Resin tanks, a pump and a heating unit stand on a welded steel skid. This is its corner post, which takes the weight from the deck to the floor.

- The deck's underside is 160 mm above the floor.
- Steel rails of 60 x 80 mm tube, 3 mm wall, butt against two neighbouring sides. They fill the top 80 mm and are flush with the skid's outside. Under one of them a second tube of this size lies on the floor.
- Corner space between them: 60 x 60 mm.
- Full skid: about 250 kg. On an uneven floor two posts may carry it all, 1.2 kN each.
- Floor wet at times; the skid is painted after welding.
- 160 a year.

I cut the post from 60 x 60 mm square tube, S235, which fills the corner and gives both rails a flat side to butt against. The wall is 3 mm, the same as the rails', so the welds join equal thicknesses.

It is sawn square at both ends to 160 mm. The deck then closes the top, and the post stands directly on the floor.

Strength isn't in question: 1.2 kN on about 670 mm² of steel is under 2 MPa, and so short a tube can't buckle. It needs no holes or machining, only two clean cuts of equal length across a set of four, so the deck lies level.

The part in CadQuery (millimetres):

```python
"""Skid post."""

import cadquery as cq

SKID, SKID_TUBE, SKID_DECK_T, STAND_WALL = (1400, 760, 163), (60, 80), 3, 3


def slab(w, h, r, start, end):
    """A rectangle with round corners, drawn along Z."""
    return (
        cq.Workplane("XY")
        .workplane(offset=start)
        .rect(w, h)
        .extrude(end - start)
        .edges("|Z")
        .fillet(r)
    )


def box_tube(w, h, wall, start, end):
    outer = slab(w, h, 1.5 * wall, start, end)
    return outer.cut(slab(w - 2 * wall, h - 2 * wall, 0.5 * wall, start, end))


w = SKID_TUBE[0]
h = SKID_TUBE[0]
length = SKID[2] - SKID_DECK_T

result = box_tube(w, h, STAND_WALL, 0, length)
```
